- Encloses a greased lifting screw inside a hollow column, so that cables in the column never touch it.
- Datum: the top face of the column's foot, on the screw's axis. The guard rides up and down with the foot; the screw only rotates.
- Screw: 16 mm across. With the column down it reaches 185.5 mm above the datum.
- Its nut, 28 mm across, stands 18 mm above the datum.
- Two M4 threads in the foot, 25 mm either side of the axis.
- The column's bore is 92 mm square, and a motor's plug hangs 284 mm above the datum.
- Two leads, 6 and 4 mm thick, rise beside the guard and must be held at its top.
- Air must get in and out as the screw moves.
- Load: the leads' weight. Stroke 150 mm. 100 a year.

Nothing loads this piece but two cables, yet it needs a long closed tube, a foot and a cable anchor in one. At 100 a year that suits printing in PA12 powder, without a tool. The open foot lets the loose powder run out.

The tube is 34 mm outside with 2.5 mm walls. Its 29 mm bore clears the nut by 0.5 mm all round. It is 195 mm high with a closed end, so the screw's tip stays 7 mm below the inside of the cap when the column is down. That is the deepest it ever reaches.

A 3 mm hole in the cap lets air through as the screw leaves or enters. Over it stands a small bridge, 10 x 12 mm, with a gap 2.5 mm high: a cable tie passes through and holds both leads.

The foot is an oval flange, 62 x 38 x 4 mm, with two 4.5 mm holes for the M4 screws.

CAD program (CadQuery, mm):

```python
"""Screw guard. Origin on the column's foot, round the ball nut. It shuts the screw in over the whole stroke; the head's two leads are tied to the eye over its vent."""

import cadquery as cq

SIDES = (-1, 1)
CLEAR = {3: 3.4, 4: 4.5, 5: 5.5, 6: 6.6, 8: 9, 10: 11}
LEAD_IN = 0.5
SLEEVE_D, SLEEVE_WALL, SLEEVE_H, SLEEVE_CAP, SLEEVE_FLANGE, SLEEVE_EYE = 34, 2.5, 195, 5, (62, 38, 4), (10, 12, 5)  # the screw's guard
SLEEVE_SCREWS = [(s * 25, 0) for s in SIDES]


def lathe(points):
    """Half section (radius, height) of a round piece."""
    return cq.Workplane("XZ").polyline(points).close().revolve(360, (0, 0), (0, 1))


r, t, top, cap, (length, w, flange), (eye_w, eye_l, eye_h) = SLEEVE_D / 2, SLEEVE_WALL, SLEEVE_H, SLEEVE_CAP, SLEEVE_FLANGE, SLEEVE_EYE

foot = (
    cq.Workplane("XY")
    .slot2D(length, w)
    .pushPoints(SLEEVE_SCREWS)
    .circle(CLEAR[4] / 2)
    .extrude(flange)
)
sleeve = lathe([(0, 0), (r, 0), (r, top - cap), (r - cap, top), (0, top)])
bore = lathe([(0, 0), (r - t + LEAD_IN, 0), (r - t, LEAD_IN), (r - t, top - cap - 1), (r - cap - 1, top - t), (1.5, top - t), (1.5, top), (0, top)])
eye = (
    cq.Workplane("XY", origin=(0, 0, top))
    .box(eye_w, eye_l, eye_h, centered=(True, True, False))
    .cut(
        cq.Workplane("XY", origin=(0, 0, top))
        .box(eye_w, eye_l - 2 * t, eye_h - t, centered=(True, True, False))
    )
)

result = foot.union(sleeve).cut(bore).union(eye)
```
